- The robot's scraper is a welded bow that hangs under the nose. Two of these parts, left and right, carry it and pass the nose's weight down into it.
- Datum: front face of the tank's bulkhead, and the flat top of the bow.
- Bow: its top bears against the part from below. Two forks stand on it, with 16 mm pins 45 mm above its top, 50 and 290 mm ahead of the bulkhead. Fork cheeks are 40 mm wide and end 32 mm above the pins. The gap between them is 11.4 mm in the left forks, which locate the bow sideways, and 20 mm in the right ones, which float.
- An 8 mm tie plate from the frame meets the inner face 10 mm above the bow, from 90 to 250 mm ahead of the bulkhead.
- Loads, worst case on one side: 1.8 kN upward at the front end, 2.6 kN of push along the robot.
- Any spare bow must go on without fitting, although both parts are welded.
- It lives in slurry.
- 100 a year.

This is a cantilever from the bulkhead, so a plate on edge suits it: 10 mm S235, laser-cut, welded in and galvanised with the frame.

The straight lower edge rests on the bow and takes the nose's weight, so the pins needn't. The plate is 360 mm long. It is 80 mm high over the front part and rises to 180 mm at the bulkhead, where the moment is greatest. The critical place is where the slope starts, 200 mm ahead of the bulkhead: 1.8 kN × 160 mm on 10 × 80 mm gives 27 MPa. A 40 mm radius eases that corner.

The front pin has a round 17.5 mm hole and drags the bow. Push on it gives 2,600 / (16 × 10) = 16 MPa. The rear hole is a slot that gives 4 mm each way, so welding errors in the pins' spacing don't matter. Both pins hold the bow up when the nose is lifted.

The model, in build123d:

```python
"""Bow rail. The nose's weight passes from its lower edge into the bow's top; the front pin drags the bow, and both hold it up.

x runs toward the tail and y up: the bulkhead's front face lies at x = 800, and the bow's top at y = 120.
"""

from build123d import *

CLEAR = {3: 3.4, 4: 4.5, 5: 5.5, 6: 6.6, 8: 9, 10: 11, 12: 13.5, 16: 17.5}  # ISO 273 clearance holes
FRAME_Z = 120
SIDE_T = 10
FRONT_Y = 800
RAIL_Y = 440
RAIL_Z = 200
LUG_REACH = 45
PIN_D = 16
BOW_PIN_YS, PIN_FLOAT = (510, 750), 4  # the rear pins stand in slots that give so much each way


def outline(corners, mode=Mode.ADD):
    """A polygon in the open sketch; a third number rounds that corner."""
    flat = [p[:2] for p in corners]
    turn = sum(a[0] * b[1] - a[1] * b[0] for a, b in zip(flat, flat[1:] + flat[:1]))
    face = Face(Wire.make_polygon(flat if turn > 0 else flat[::-1]))
    for p in corners:
        if len(p) > 2:
            face = face.fillet_2d(p[2], [face.vertices().sort_by_distance((*p[:2], 0))[0]])
    add(face, mode=mode)


def holes(d, spots):
    """Round holes in the open sketch."""
    with Locations(*spots):
        Circle(d / 2, mode=Mode.SUBTRACT)


d, z = CLEAR[PIN_D], FRAME_Z + LUG_REACH
with BuildPart() as rail:
    with BuildSketch():
        outline([(RAIL_Y, FRAME_Z), (FRONT_Y, FRAME_Z), (FRONT_Y, RAIL_Z + 100), (600, RAIL_Z, 40), (RAIL_Y, RAIL_Z, 10)])
        holes(d, [(BOW_PIN_YS[0], z)])
        with Locations((BOW_PIN_YS[1], z)):
            SlotCenterToCenter(2 * PIN_FLOAT, d, mode=Mode.SUBTRACT)
    extrude(amount=SIDE_T)

result = rail.part
```
